- Frames a twin lamp on the front of a spraying drone and holds it against the nose.
- Datum: the nose's flat face, at the lamp's centre.
- Lamp: a plate 23 x 60 mm and 1.5 mm thick lies on the face. Two round reflectors, 17.6 mm across, stand 17.5 mm above and below the centre. Their sides rise to 10.5 mm, and their domed fronts to 12.8 mm.
- Two M3 screws, 7 mm left and right of the centre, go through the lamp's plate into the nose.
- The light must not be shaded.
- Outdoors all year, in sun and chemicals, and hosed down.
- 40,000 a year.

The bezel has to press on a thin plate that lies deep behind two reflectors. Two posts do that: they reach back from the front wall and end 1.5 mm from the nose, exactly on the lamp's plate. The same screws pass through them, so bezel and lamp are fixed together.

It is a cup of 30 x 68 mm with 2 mm walls, which leaves room round the 23 x 60 mm plate. Its front lies 11 mm out. The domes stand 1.8 mm proud through 18 mm holes, so the edges hardly shade them, and the gap round each is only 0.2 mm.

ASA stands the sun without paint. The sides have 3 degrees of draft, and all features face one way, so a plain two-part mould makes it.

Water from the hose gets in round the domes, and in a closed cup it would stand about 5 mm deep below the lower hole. So the rim has a notch 10 mm wide and 4 mm high, from the nose's face, in the middle of each short side; it drains whichever end is down. A notch of 4 x 2 mm could stay shut: surface tension can hold about 7 mm of water above its outer edge, but only about 3 mm above this one's, and 2 mm of that is the wall. The notches are open toward the nose, so the mould stays a plain one.

The model, in CadQuery:

```python
"""Lamp bezel."""

import cadquery as cq

CLEAR = {2.9: 3.3, 3: 3.4, 3.5: 4, 4: 4.5, 5: 5.5, 6: 6.6, 8: 8.4}
DRAFT = 1
LAMP_STEP = 35
LAMP_SCREW = 7


def oblong(width, length, r):
    return cq.Sketch().rect(width, length).vertices().fillet(r)


def make_lamp_bezel():
    screws = [(-LAMP_SCREW, 0), (LAMP_SCREW, 0)]
    lamps = [(0, -LAMP_STEP / 2), (0, LAMP_STEP / 2)]

    shell = cq.Workplane("XY").placeSketch(oblong(30, 68, 7)).extrude(11, taper=3)
    cavity = cq.Workplane("XY").placeSketch(oblong(26, 64, 5)).extrude(9, taper=3)

    downward = cq.Plane(origin=(0, 0, 9), xDir=(1, 0, 0), normal=(0, 0, -1))
    posts = cq.Workplane(downward).pushPoints(screws).circle(6.2 / 2).extrude(7.5, taper=DRAFT)

    screw_holes = cq.Workplane("XY").pushPoints(screws).circle((CLEAR[3] - 0.2) / 2).extrude(11, taper=-0.6)
    lamp_holes = cq.Workplane("XY").pushPoints(lamps).circle(18 / 2).extrude(11)
    # drains, whichever end is down
    drains = cq.Workplane("XY").pushPoints([(0, -33), (0, 33)]).rect(10, 4).extrude(4, taper=DRAFT)

    return shell.cut(cavity).union(posts).cut(screw_holes).cut(lamp_holes).cut(drains)


result = make_lamp_bezel()
```
